Thin plastic covers on a robot need something solid inside them to screw to, and this part is that foot. Its datum is the flat metal seat it stands on. Under the cover that carries the aerials, that seat is only the 8 mm end of a post. An M4 thread comes up through the seat and reaches 6 mm above it. The cover's inner wall is 17 mm from that thread's axis at the seat and leans 3° towards it going up. Along the part the wall is almost straight. At the tightest place it steps inwards from about 13 mm above the seat.

The worst pull along the screw is 68 N, from a knock on an aerial. There is no tooling money for it, though 1,440 are needed a year.

With no tool allowed, I print it in PA12 powder, where small blocks nest by the hundred in one build.

The shape follows the two faces it joins. The foot is flat. The outer face leans 3° like the cover and stands 0.2 mm off it at the foot, which leaves room for adhesive. That face is 40 mm long and 13 mm high, so 68 N over 520 mm² is only 0.13 MPa of shear in the bond. But the screw pulls 17 mm off the wall, and the end of a post can't hold the block level. That tilt of 68 × 17 = 1,156 N mm, over 40 × 13²/6 = 1,127 mm³, adds about 1.0 MPa of peel at the face's edge. The adhesive must therefore be a toughened structural one, on roughened faces; a brittle one could peel. The cover's slight curve departs from straight by about 0.05 mm over that length, and the adhesive takes it up.

A hole 5.6 mm across and 10 mm deep takes a heat-set M4 insert 6 mm long, because a thread cut in nylon wouldn't last through repeated servicing. The usual M4 insert asks for about that size, and I buy one whose maker gives it. A 5 mm hole would be 0.6 mm too tight, and the insert would push molten nylon out onto the seat. Behind the hole 5.2 mm of material remains. The block is solid: it is small, and a hollow one would have to be emptied of powder.

The part in build123d (millimetres):

```python
"""Shell block."""

import math
from build123d import *

DRAFT = 3
BLOCK_SCREW_IN = 17
UP = (0, 0, 1)


def tan(degrees):
    return math.tan(math.radians(degrees))


def bosses(spots, way, d, length, mode=Mode.ADD):
    with Locations(*[Plane(spot, z_dir=way) for spot in spots]):
        Cylinder(d / 2, length, align=(Align.CENTER, Align.CENTER, Align.MIN), mode=mode)


def holes(spots, way, d, depth):
    bosses(spots, way, d, depth, Mode.SUBTRACT)


with BuildPart() as glued:
    with BuildSketch(Plane.XZ):
        Polygon((-8, 0), (BLOCK_SCREW_IN - 0.2, 0), (BLOCK_SCREW_IN - 0.2 - 13 * tan(DRAFT), 13), (-8, 13), align=None)
    extrude(amount=20, both=True)
    holes([(0, 0, 0)], UP, 5.6, 10)  # for a heat-set M4 insert

result = glued.part
```
